Outer part of the thumb on a robot hand that picks up bottles and small parts. It is driven by a miniature servo and presses objects against the fingertips.

Datum: the servo's axis, which is y; z runs toward the tip.

1. Servo face at y = -9. Its shaft, 6 mm across with a 0.5 mm flat, stands 8 mm out of it. The thumb turns from -25 to 40°.
2. The fingertips are met on the +x side. A rubber pad, 9 by 18 mm and 1.5 mm thick, is glued there with its back at x = 7, centred on y = 5, z = 56.
3. Torque: 0.5 N m lasting, 0.9 N m peak. Knocks on the tip occur.
4. Edges must not scratch hands or labels.
5. One a hand, 100 a year, indoors.

At the pad the servo gives 0.5 / 0.056 = 9 N, so strength is easily had. The difficulty is the shape: a rounded finger that curves sideways to the pad, whose middle lies 14 mm from the servo's face. Printed in PA12 powder it needs no tool, which suits 100 a year, and nylon survives knocks.

The body is a smooth solid, 71 mm long from the axis. It is about 19 mm wide near the root, 16 mm in the middle and 12 mm behind the pad, and narrows to a rounded tip. That is enough: at peak torque the pad presses with 900 / 56 = 16 N, which at z = 34 bends a section of 16 by 17 mm with 16 x 22 = 350 N mm, under 1 MPa.

At the root a boss 18 mm across surrounds the shaft with 5.9 mm of nylon. Its bore copies the shaft's flat, which helps the glue but can't replace it. The flat is 3.3 mm wide, bears on half that width and lies 7.3 mm deep in the nylon: alone it would take 2 x 900 / (7.3 x 1.66²) = 90 MPa at peak torque, and printed PA12 yields at about 45. The glue, on 112 mm² at a radius of 3 mm, then carries 900 / (112 x 3) = 2.7 MPa. Nylon is hard to glue and knocks add to this load, so the bond is still to be proved: before the series, a thumb glued on a steel shaft of the same shape must hold 1.8 N m, twice the peak. A bore of the shaft's own size would leave the glue no room, and small holes printed in powder come out tight. The bore is therefore 6.2 mm across, with its flat 2.6 mm from the axis. It is 0.5 mm deeper than the shaft is long. The boss starts 0.7 mm off the servo's face, so that it turns without rubbing.

The pad lies on a seat with its face at x = 7, 0.5 mm larger all round than the rubber. The seat reaches down to the middle of the body, so the pad is backed over its whole face. Its corners stand out of the curved body, so they are rounded to 2.5 mm, and the rim of its face to 0.5 mm.

Need 4 sets the body's width at the pad. A body 19 mm wide there would leave the rubber in a pocket, whose square nylon rim would stand at x = 9.5, 1 mm above the rubber's face at 8.5. The slimmer body stays below x = 7 all along the pad, and below the rubber's face from z = 30 up, so no pocket is cut. The boss's rims are rounded to 0.5 mm too. One outside edge is left, the blunt rim of the tip's flat end, 6 by 5 mm: it is rounded to 0.5 mm with a file after printing.

The part in CadQuery (millimetres):

```python
"""Thumb."""

import math
import cadquery as cq

SIDES = (1, -1)


def section(z, x0, x1, y0, y1, n):
    """The outline across Z at z. n: 2 an ellipse, 3 full, 6 nearly square."""
    x, half, mid, edges = (x0 + x1) / 2, (x1 - x0) / 2, (y0 + y1) / 2, []
    for high in (y1 - mid, y0 - mid):
        turns = [k * math.pi / 200 for k in range(201)]
        rise = [math.sin(t) ** (2 / n) if 0 < k < 200 else 0 for k, t in enumerate(turns)]
        fine = [(x + half * math.copysign(abs(math.cos(t)) ** (2 / n), math.cos(t)), mid + high * r) for t, r in zip(turns, rise)]
        run = [0]
        for a, b in zip(fine, fine[1:]):
            run.append(run[-1] + math.dist(a, b))
        inner = []
        for k in range(1, 12):
            s = run[-1] * k / 12
            i = sum(r <= s for r in run) - 1
            inner.append([a + (b - a) * (s - run[i]) / (run[i + 1] - run[i]) for a, b in zip(fine[i], fine[i + 1])])
        ways = [cq.Vector(0, math.copysign(run[-1] / 12, sign * high), 0) for sign in SIDES]
        points = [cq.Vector(*p, z) for p in (fine[0], *inner, fine[-1])]
        edges.append(cq.Edge.makeSpline(points, tangents=ways, parameters=list(range(13)), scale=False))
    return cq.Wire.assembleEdges(edges)


def even(rows, count):
    """Rows at even steps, on curves that pass through the given ones and never overshoot them."""
    steps = [math.hypot(b[0] - a[0], max(abs(v - u) for u, v in zip(a[1:5], b[1:5]))) for a, b in zip(rows, rows[1:])]
    rates = [[(v - u) / h for u, v in zip(a, b)] for a, b, h in zip(rows, rows[1:], steps)]
    slopes = [rates[0], *([2 * p * q / (p + q) if p * q > 0 else 0 for p, q in zip(a, b)] for a, b in zip(rates, rates[1:])), rates[-1]]
    out = []
    for i in range(count):
        s, k = i * sum(steps) / (count - 1), 0
        while k < len(steps) - 1 and s > steps[k]:
            s, k = s - steps[k], k + 1
        t, h = s / steps[k], steps[k]
        out.append([(1 + 2 * t) * (1 - t) ** 2 * a + t * (1 - t) ** 2 * h * p + t * t * (3 - 2 * t) * b + t * t * (t - 1) * h * q for a, b, p, q in zip(rows[k], rows[k + 1], slopes[k], slopes[k + 1])])
    return out


def body(rows, count):
    """A smooth solid along Z through rows (z, half width in X, y0, y1, fullness)."""
    laid = even([(z, -half, half, y0, y1, n) for z, half, y0, y1, n in rows], count)
    return cq.Workplane(obj=cq.Solid.makeLoft([section(*r) for r in laid]))


FINGER_PAD = (9, 18)
MICRO_SHAFT = 6
GLUE_ROOM, EDGE = 0.2, 0.5  # on the bore's diameter; radius of outside edges


def seat(size):
    """What a pad is glued on. Its rounded rim lies outside the pad, and its foot inside the body."""
    return (
        cq.Workplane("YZ", origin=(7, 5, 56))
        .rect(size[0] + 2 * EDGE, size[1] + 2 * EDGE)
        .extrude(-7)
        .edges("|X")
        .fillet(2 + EDGE)
        .faces(">X")
        .edges()
        .fillet(EDGE)
    )


THUMB_SHAFT = cq.Plane(origin=(0, -9, 0), xDir=(1, 0, 0), normal=(0, 1, 0))  # in the thumb


def flatted_bore(deep):
    """The servo's shaft with room for glue all round."""
    d = MICRO_SHAFT + GLUE_ROOM
    flat = (
        cq.Workplane(THUMB_SHAFT)
        .workplane(offset=0.5)
        .center(d / 2 - 0.5, 0)
        .box(5 - (d / 2 - 0.5), 10, 19.5, centered=(False, True, False))
    )
    return cq.Workplane(THUMB_SHAFT).workplane(offset=-5.9).circle(d / 2).extrude(deep + 5.9).cut(flat)


# At the pad the body stays below the seat's face. The rim of the tip's flat end is filed round after printing
rows = ((4, 8, -8, 2, 3), (14, 9.5, -8, 6, 3), (34, 8, -8, 9, 2.8), (52, 6, -5, 11, 2.6), (66, 6, 1, 13, 2.2), (71, 3, 6, 11, 2))
boss = (
    cq.Workplane(THUMB_SHAFT)
    .workplane(offset=0.7)
    .circle(18 / 2)
    .extrude(11.5 - 0.7)
    .edges("%CIRCLE")
    .fillet(EDGE)
)
# it turns about Y
thumb = body(rows, 12).union(seat(FINGER_PAD)).union(boss).cut(flatted_bore(8.5))

result = thumb
```
